- Drives the hollow input shaft of a robot's base reducer.
- Datum: the shaft's end face.
- Shaft: 45 mm outside, 36 mm bore; four M3 threads in its end on a 40.5 mm circle.
- Belt: HTD 5M, 15 mm wide, centred 0.5 mm from the datum toward the reducer. The motor pulley has 32 teeth and flanges; a 1.25:1 reduction is needed.
- A cable tube, about 30.5 mm outside, runs through the middle and turns only slowly, with the robot.
- Torque: about 6.3 N m at peak, reversing; up to 4,000 rpm.
- Closed, dry space. 1,000 needed yearly.

32 × 1.25 gives 40 teeth, and a rim 62.5 mm across. The pulley fits over the shaft like a cap, which puts the belt close to the reducer's bearings.

A 45 mm bore, 9 mm deep, centres it. A 4 mm web rests on the shaft's end and takes four M3 screws. At 2 kN of preload each they hold 4 × 2,000 × 0.15 × 0.020 = 24 N m by friction, against 6.3, so no key is needed. Their heads lie in a 48 mm recess, with about 5 mm of metal left under the tooth grooves.

The web's 34 mm hole clears the tube by more than 1.5 mm all round. The teeth are 17 mm wide without flanges, since the motor pulley guides the belt.

It is turned from 6061, its grooves are milled, and anodising hardens the teeth against wear.

The part in CadQuery (millimetres):

```python
"""J1 pulley."""

import math
import cadquery as cq

CLEARANCE = {3: 3.4, 4: 4.5, 5: 5.5, 6: 6.6, 8: 9, 10: 11}

# the strain-wave unit's shaft
shaft_d, hollow_d = 45, 36
PULLEY_SCREWS = 4

# the HTD pulley and its teeth
teeth, pitch, width = 40, 5, 17
cord, groove, depth, tip = 0.57, 3.1, 2.15, 0.45
pitch_d = teeth * pitch / math.pi
d = pitch_d - cord * 2

# the motor's face and shoulder, and the stock pulley on its shaft
J1_MOTOR_Z, shoulder = 131, 6.5
driver_width, driver_hub, driver_flange = 16, 3.5, 1.5

J1_OUT_Z = 174
J1_BELT_Z = J1_MOTOR_Z + shoulder + driver_hub + driver_flange + driver_width / 2
J1_STUB = 24
PULLEY_WEB = 4
J1_PULLEY_Z = J1_OUT_Z - J1_STUB - J1_BELT_Z  # the middle of the teeth


def toothed(low):
    """A pulley's rim, from its low side up."""
    return (
        cq.Workplane("XY", origin=(0, 0, low))
        .circle(d / 2)
        .extrude(width)
        .polarArray(d / 2, 0, 360, teeth)
        .slot2D(2 * depth, groove)
        .cutBlind(width)
        .edges("|Z")
        .filter(lambda e: math.hypot(e.Center().x, e.Center().y) > d / 2 - 0.01)
        .fillet(tip)
    )


def cap_pulley_holes():
    return (
        cq.Workplane("XY")
        .polarArray((shaft_d + hollow_d) / 4, 180 / PULLEY_SCREWS, 360, PULLEY_SCREWS)
        .circle(CLEARANCE[3] / 2)
        .extrude(PULLEY_WEB)
    )


def cap_pulley_bore(middle, width):
    """Diameter and height of the corners inside: the shaft's seat, the web, and the recess for the screw heads."""
    low, high, heads = middle - width / 2, middle + width / 2, shaft_d + 3
    return [(shaft_d + 1, low), (shaft_d, low + 0.5), (shaft_d, 0), (hollow_d - 2, 0), (hollow_d - 2, PULLEY_WEB), (heads, PULLEY_WEB), (heads, high)]


bore = cap_pulley_bore(J1_PULLEY_Z, width)
inside = (
    cq.Workplane("XZ")
    .polyline([(across / 2, z) for across, z in [(0, bore[0][1]), *bore, (0, bore[-1][1])]])
    .close()
    .revolve(360, (0, 0), (0, 1))
)

result = toothed(bore[0][1]).cut(inside).cut(cap_pulley_holes())
```
